The suction fan of a floor robot needs its rotor: 200,000 a year, each to give about 200 Pa at 1.5 l/s of dusty air at 9,000 rpm. It turns anticlockwise seen from above.

Datum: the motor's top face, on its axis.

- Motor: 20.1 mm across, 15.1 mm over its flats; 0.7 mN m continuous. Its knurled 2 mm shaft ends 9 mm up; its bearing boss is 6.1 mm across and 1.6 mm high.
- A motor strap, 10 x 18.4 mm, rises to 1.2 mm; its screw heads, out to radius 17.1 mm, reach 8.5 mm below the datum.
- Air enters from above. The cover has a ring-shaped groove between radii 25.3 and 27.4 mm, open downward from 1.9 mm up, for a running seal. Its roof is 13.6 mm up.
- The spiral housing begins at radius 33 mm.
- The rotor is pushed on from above while the shaft is backed from below.

Torque decides the blades. 0.7 mN m at 9,000 rpm is 0.66 W, so I use 14 low blades, 5.2 mm high at the eye and 4 mm under the ring. They are swept far back and ask less torque than straight ones: each tip trails its root by 47° and leans 71° from the radius.

The rotor is 53.8 mm across. Its rim, 1.1 mm thick, runs in the cover's groove with 0.5 mm on each side, as a labyrinth against air leaking back. A dome with a 1.2 mm skin clears the motor and its strap, and turns the incoming air outward.

It is one acetal moulding without slides. The lower disc ends at about radius 20.5 mm, where the upper ring begins, so neither covers the other and the tool opens straight along the axis. The blades tie the two together.

The hub's blind bore is 1.98 mm wide and 6.8 mm deep. It stops on the shaft's end, which sets the height without a gauge. At 25 m/s the rim's hoop stress is 1,410 × 25² = 0.9 MPa.

The model, in CadQuery:

```python
"""Impeller. Its axis is z, up is +z, and the motor's top face lies at z = 36 (FAN_MOTOR_Z)."""

import math
import cadquery as cq

FINE = 0.6  # draft of blades and bosses
SNUG = 0.02  # the moulded bore is so much under its shaft; the shaft's knurl bites deeper
SHAFT = 2
MOTOR_SHAFT_L = 9
MOTOR_BOSS_H = 1.6
FAN_MOTOR_Z = 36
IMPELLER_R, DISC_R, DOME_R, IMPELLER_SKIN = 26.9, 20.5, 17.6, 1.2
BLADES, BLADE_T, BLADE_Z0, BLADE_Z1, BLADE_ARC = 14, 1.1, 32, 37.2, ((18.5, 0), (22.2, -25), (25.7, -47))
RIM_TOP = 41


def polar(r, bearing, centre=(0, 0)):
    return centre[0] + r * math.cos(math.radians(bearing)), centre[1] + r * math.sin(math.radians(bearing))


def turned(points):
    """A body of revolution about z through (radius, height) points."""
    return cq.Workplane("XZ").polyline(points).close().revolve(360, (0, 0), (0, 1))


def boss(d, z0, z1, draft=FINE, flare=0):
    """A round post, d across at z0, that narrows toward z1; flare is a 45 degree chamfer at z0."""
    r, tip = d / 2, d / 2 - abs(z1 - z0) * math.tan(math.radians(draft))
    foot = [(r + flare, z0), (r, z0 + math.copysign(flare, z1 - z0))] if flare else [(r, z0)]
    return turned([(0, z0), *foot, (tip, z1), (0, z1)])


def make_blades(z0, z1):
    """The ring of swept-back blades, BLADE_T thick at z0, that narrow toward z1."""
    root, middle, tip = [cq.Vector(*polar(r, a), 0) for r, a in BLADE_ARC]
    sweep_back = cq.Edge.makeThreePointArc(root, middle, tip)
    centre, radius = sweep_back.arcCenter(), sweep_back.radius()
    w0 = BLADE_T / 2
    w1 = w0 - abs(z1 - z0) * math.tan(math.radians(FINE))

    def across(point):
        """The upright plane across the blade at a point of its arc: x points outward, y up."""
        outward = point - centre
        return cq.Workplane(cq.Plane(origin=point, xDir=outward, normal=outward.cross(cq.Vector(0, 0, 1))))

    blade = (
        across(tip)
        .polyline([(-w0, z0), (w0, z0), (w1, z1), (-w1, z1)])
        .close()
        .revolve(math.degrees(sweep_back.Length() / radius), (-radius, 0), (-radius, 1))
    )
    # round ends
    for point, side in ((tip, -1), (root, 1)):
        end = (
            across(point)
            .polyline([(0, z0), (side * w0, z0), (side * w1, z1), (0, z1)])
            .close()
            .revolve(180, (0, 0), (0, 1))
        )
        blade = blade.union(end)

    blades = blade
    for i in range(1, BLADES):
        blades = blades.union(blade.rotate((0, 0, 0), (0, 0, 1), i * 360 / BLADES))
    return blades


FAN_HUB_TOP = FAN_MOTOR_Z + MOTOR_SHAFT_L + IMPELLER_SKIN


def impeller_eye():
    """The cone that holds the disc's edge and the ring's bore."""
    return boss(2 * DISC_R + 1, FAN_HUB_TOP, BLADE_Z0 - IMPELLER_SKIN, 2)


def make_impeller():
    skin, shaft_end, hub_foot = IMPELLER_SKIN, FAN_MOTOR_Z + MOTOR_SHAFT_L, FAN_MOTOR_Z + MOTOR_BOSS_H + 0.6
    dome = 0, 0, shaft_end - 2 - DOME_R
    eye = impeller_eye()

    impeller = (
        make_blades(BLADE_Z0, BLADE_Z1)
        .union(boss(2 * IMPELLER_R, BLADE_Z0 - skin, BLADE_Z0, 0))
        .union(cq.Workplane(origin=dome).sphere(DOME_R))  # over the motor
        .cut(cq.Workplane(origin=dome).sphere(DOME_R - skin))
        .intersect(eye)
    )

    # ring and rim, and the blades' outer parts, which hang from the ring
    ring = turned([(0, BLADE_Z1 - skin), (IMPELLER_R, BLADE_Z1 - skin), (IMPELLER_R, BLADE_Z1), (IMPELLER_R - 0.05, RIM_TOP - 0.3), (IMPELLER_R - 0.3, RIM_TOP),
                   (IMPELLER_R - 0.8, RIM_TOP), (IMPELLER_R - 1.05, RIM_TOP - 0.3), (IMPELLER_R - 1.1, BLADE_Z1), (0, BLADE_Z1)])
    impeller = impeller.union(make_blades(BLADE_Z1, BLADE_Z0).union(ring).cut(eye))

    for z in (FAN_HUB_TOP, hub_foot):
        impeller = impeller.union(boss(5.2, shaft_end - 2.7, z))
    # blind: it stops on the shaft's end
    return impeller.cut(boss(SHAFT - SNUG, hub_foot, shaft_end, 0, flare=0.3))


result = make_impeller()
```
